- Base of a free-standing indoor kiosk of about 47 kg. It joins the body to four levelling feet and carries the power supply.
- Datum: middle between the four feet, y to the back; mm.
- Room: inside a steel skirt, x ±199, y −244 to +243, corners R38.
- Feet: M10 studs at (±171, ±215).
- Body: M8 nuts above the plate at (±175, ±120), screwed from below.
- Supply tray on top: M4 screws from above at (±57, −10) and (±57, 90). Under the tray, screw heads stand down at (±38.5, −18.5) and (±38.5, 98.5).
- M10 floor anchors pass at (±72, 140).
- Worst load: the kiosk rocks onto two feet while someone leans on it, 280 N a foot.
- Weight here helps it stand.
- 1,000 a year.

Each foot stands 95 mm from the nearest body screw, so it bends the plate's corner: 280 N × 95 mm = 26.6 N m. Over a strip about 100 wide, 8 mm steel gives 1,067 mm³ and 25 MPa. In 3 mm the same strip would see about 177 MPa and flex underfoot.

The 8 mm also lets me tap the feet straight into the plate, with more than five turns of M10, and no nuts are needed. And it puts 11.8 kg at the lowest point.

It is laser-cut S235, 394 by 482.5 with R36 corners, which leaves a little air to the skirt all round. The M10 and M4 threads are drilled and tapped in a jig. The body screws get 9 mm holes and the anchors 11 mm. Four more 9 mm holes clear the screw heads under the tray, so the tray lies flat. Zinc plating protects it from wet floors.

The model, in build123d:

```python
"""Floor plate."""

import math
from build123d import *

SHEET = 1.5
PLINTH_W, PLINTH_FRONT, PLINTH_BACK, PLINTH_GAP, CORNER_R = 404, -246, 248, 10, 40
SIDE_LEAN = 2.5
BACK_LEAN = 9.5
FLOOR_Z, FLOOR_T, FLOOR_PLAY = 18, 8, 3
FEET_PITCH = (342, 430)  # the feet fill the plinth's corners
ANCHOR_X, ANCHOR_Y = 72, 140  # two holes for M10 floor anchors lie plumb under the door's opening, where a straight driver reaches them
FLOOR_BOLT_X = 175
FLOOR_BOLT_Y = 120
SUPPLY_Y = 40
TRAY_FIX = (100, 114)
CLEAR = {2: 2.4, 3: 3.4, 4: 4.5, 5: 5.5, 6: 6.6, 8: 9, 10: 11}  # ISO 273 medium
SIDES = (-1, 1)
SUPPLY_HOLES = [(-58.5, -38.5), (-58.5, 38.5), (58.5, -38.5), (58.5, 38.5)]  # threaded holes in the power supply's underside, along and across it; its length lies along the plate's y
FOOT_M = 10  # thread diameter, M


def tan(degrees):
    return math.tan(math.radians(degrees))


def half_width(z):
    """Half the steel skirt's outer width at height z above the floor."""
    return PLINTH_W / 2 - (z - PLINTH_GAP) * tan(SIDE_LEAN)


def back_y(z):
    return PLINTH_BACK - (z - PLINTH_GAP) * tan(BACK_LEAN)


def corners(size):
    return sorted({(x * size[0] / 2, y * size[1] / 2) for x in SIDES for y in SIDES})


FEET = corners(FEET_PITCH)
TRAY_HOLES = [(y, SUPPLY_Y + x) for x, y in corners(TRAY_FIX)]

top, inset = FLOOR_Z + FLOOR_T, SHEET + FLOOR_PLAY
front, back = PLINTH_FRONT + inset, round(back_y(top) - inset)
with BuildPart() as plate:
    with BuildSketch():
        with Locations((0, (front + back) / 2)):
            RectangleRounded(2 * round(half_width(top) - inset), back - front, CORNER_R - 4)
        with Locations(*corners((2 * FLOOR_BOLT_X, 2 * FLOOR_BOLT_Y))):
            Circle(CLEAR[8] / 2, mode=Mode.SUBTRACT)
        with Locations(*FEET):
            Circle(FOOT_M / 2, mode=Mode.SUBTRACT)  # tapped M10
        with Locations(*[(side * ANCHOR_X, ANCHOR_Y) for side in SIDES]):
            Circle(CLEAR[10] / 2, mode=Mode.SUBTRACT)
        with Locations(*TRAY_HOLES):
            Circle(2, mode=Mode.SUBTRACT)  # tapped M4
        with Locations(*[(y, SUPPLY_Y + x) for x, y in SUPPLY_HOLES]):
            Circle(CLEAR[8] / 2, mode=Mode.SUBTRACT)  # room for the heads of the supply's screws
    extrude(amount=FLOOR_T)

result = plate.part
```
